This lever turns a caliper's parking shaft. Datum: the shaft's axis and the face under its M8 nut; y points to the cable's hook at rest. The shaft has twelve grooves, 3 mm round on R6.4, in an 11.6 mm tip circle, one pointing along y; its shoulder is 4 mm in front of the nut face.

The cable, 3 mm wire with a 10 mm ball, pulls 800 N towards -x, 46 mm from the axis and 24.5 mm in front of the nut face. The lever turns 40°. At rest it leans on a 6 mm peg at x 19.4, y 11.6. A 3 mm spring wire hooks in at x 13, y 20.2. A rubber lip of 15 mm radius seals against its front. The caliper's cylinder, 26 mm in radius, begins 13.5 mm in front of the nut face, and a bracket leaves 11 mm on the -x side. Road salt; 40,000 a year.

The cable runs 24.5 mm in front of the hub, so the strip has to step forward past the cylinder. One piece of 4 mm S355 plate does it in a progressive die: two 90° bends with 4 mm inside radius, then a 270° curl as the hook. The curl leaves a 4 mm slot for the wire, and its ends are countersunk to 11 mm to seat the ball.

That offset twists the arm: 800 N x 22.5 mm = 18 N·m. I make the arm 26 mm wide, from 10 mm on the bracket's side to 16 mm on the other, which gives about 140 MPa of shear, equivalent to roughly 240 MPa of tension. One corner may reach 345 MPa, close to yield, so it needs a load test.

The hub's 15.5 mm radius covers the seal's lip. A wing carries a 5 mm hole for the spring, and its flank is the stop against the peg. The twelve teeth are broached, then the lever is carbonitrided so they wear well, and painted. The toothed hole and the faces round it, 16 mm across, must be masked from the paint: the teeth have only 0.02 mm of play on their flanks, which a coat would fill, and paint under the nut would creep and slacken it.

CAD program (FreeCAD, mm):

```python
"""Lever."""

from math import atan2, degrees, sqrt
import FreeCAD as App
import Part
from FreeCAD import Vector

PEG_AT = (22, -5)
PEG_D = 6
LEVER_REST = 18
TEETH = 12
TOOTH_TIP = 11.6
TOOTH_ROOT = 9.8
GULLET_D = 3
PLATE, BEND_R = 4, 4
LEVER_BACK, HUB_R = 75.5, 15.5
ARM, HOOK, CRANK_AT, CABLE_X, CABLE_R = (-10, 16), (-9, 1), 30, 51, 46  # edges of arm and hook
CURL, NIPPLE_SEAT = 270, 11  # a slot 4 wide for a 3 mm cable, and a seat for its 10 mm ball
WING_AT, WING_HOLE, TOOTH_PLAY = (13, 20.2), 5, (0.1, 0.02)

X, Z = Vector(1, 0, 0), Vector(0, 0, 1)


def serration(tip_play=0, flank_play=0):
    """The teeth between ramp shaft and lever."""
    gullet = Part.makeCylinder(
        GULLET_D / 2 - flank_play, PLATE, Vector((TOOTH_ROOT + GULLET_D) / 2, 0, 0)
    )
    gullets = [gullet.rotated(Vector(), Z, i * 360 / TEETH) for i in range(TEETH)]
    return Part.makeCylinder(TOOTH_TIP / 2 + tip_play, PLATE).cut(gullets)


def wing_radius():
    """The wing's flank just touches the stop peg."""
    peg = App.Rotation(Z, LEVER_REST).multVec(Vector(PEG_AT[0], -PEG_AT[1], 0))
    return peg.cross(Vector(*WING_AT, 0).normalize()).Length - PEG_D / 2


def lever_plate():
    """The lever's flat part: hub, wing, and the arm up to its first bend."""
    x, y = WING_AT
    hub = Part.makeCylinder(HUB_R, PLATE)
    arm = Part.makeBox(ARM[1] - ARM[0], CRANK_AT, PLATE, Vector(ARM[0], 0, 0))
    length, r = Vector(x, y, 0).Length, wing_radius()
    tip = Part.Arc(Vector(length, -r, 0), Vector(length + r, 0, 0), Vector(length, r, 0)).toShape()
    sides = Part.makePolygon(
        [Vector(length, r, 0), Vector(0, r, 0), Vector(0, -r, 0), Vector(length, -r, 0)]
    )
    wing = Part.Face(Part.Wire([tip] + sides.Edges)).extrude(Vector(0, 0, PLATE))
    wing = wing.rotated(Vector(), Z, degrees(atan2(y, x)))
    plate = hub.multiFuse([arm, wing]).removeSplitter()
    corner = Vector(ARM[1], CRANK_AT - 4, PLATE / 2)
    edge = min(plate.Edges, key=lambda e: e.CenterOfMass.distanceToPoint(corner))
    return plate.makeFillet(3, [edge])


mid = BEND_R + PLATE / 2
leg = LEVER_BACK - CABLE_X - mid


def section(edges, y, z, half):
    """The strip's outline between two edges, around its middle line at y, z."""
    left, right = Vector(edges[0], y, z), Vector(edges[1], y, z)
    return Part.makePolygon([left - half, right - half, right + half, left + half, left - half])


flat, upright = Vector(0, 0, -PLATE / 2), Vector(0, PLATE / 2, 0)

first_bend = Part.Face(section(ARM, CRANK_AT, PLATE / 2, flat)).revolve(
    Vector(0, CRANK_AT, PLATE / 2 + mid), X, 90
)

leg_y, hook_y = CRANK_AT + mid, CRANK_AT + 2 * mid
bend_start = Vector(0, leg_y, leg - mid)
taper = Part.Wire([
    Part.LineSegment(Vector(0, leg_y, PLATE / 2 + mid), bend_start).toShape(),
    Part.Arc(
        bend_start,
        Vector(0, hook_y - mid * sqrt(0.5), leg - mid + mid * sqrt(0.5)),
        Vector(0, hook_y, leg),
    ).toShape(),
])
tapered_leg = taper.makePipeShell(
    [section(ARM, leg_y, PLATE / 2 + mid, upright), section(HOOK, hook_y, leg, flat)],
    True,
    False,
)

hook = Part.Face(section(HOOK, hook_y, leg, flat)).extrude(Vector(0, CABLE_R - hook_y, 0))
curl = Part.Face(section(HOOK, CABLE_R, leg, flat)).revolve(
    Vector(0, CABLE_R, leg + mid), X, CURL
)
lever = lever_plate().multiFuse([first_bend, tapered_leg, hook, curl])

seats = []
rim = Vector(0, -2, -1).normalize() * (NIPPLE_SEAT / 2)  # the cone's seam lies in the open slot
for x, way in zip(HOOK, (1, -1)):  # a flared mouth for the cable, and the ball's seat
    centre = Vector(x, CABLE_R, LEVER_BACK - CABLE_X)
    apex = centre + X * (way * NIPPLE_SEAT / 2)
    profile = Part.Face(Part.makePolygon([centre, centre + rim, apex, centre]))
    seats.append(profile.revolve(centre, X, 360))

wing_hole = Part.makeCylinder(WING_HOLE / 2, PLATE, Vector(*WING_AT, 0))
result = lever.cut(seats).cut(serration(*TOOTH_PLAY)).cut(wing_hole).removeSplitter()
Part.show(result)
```
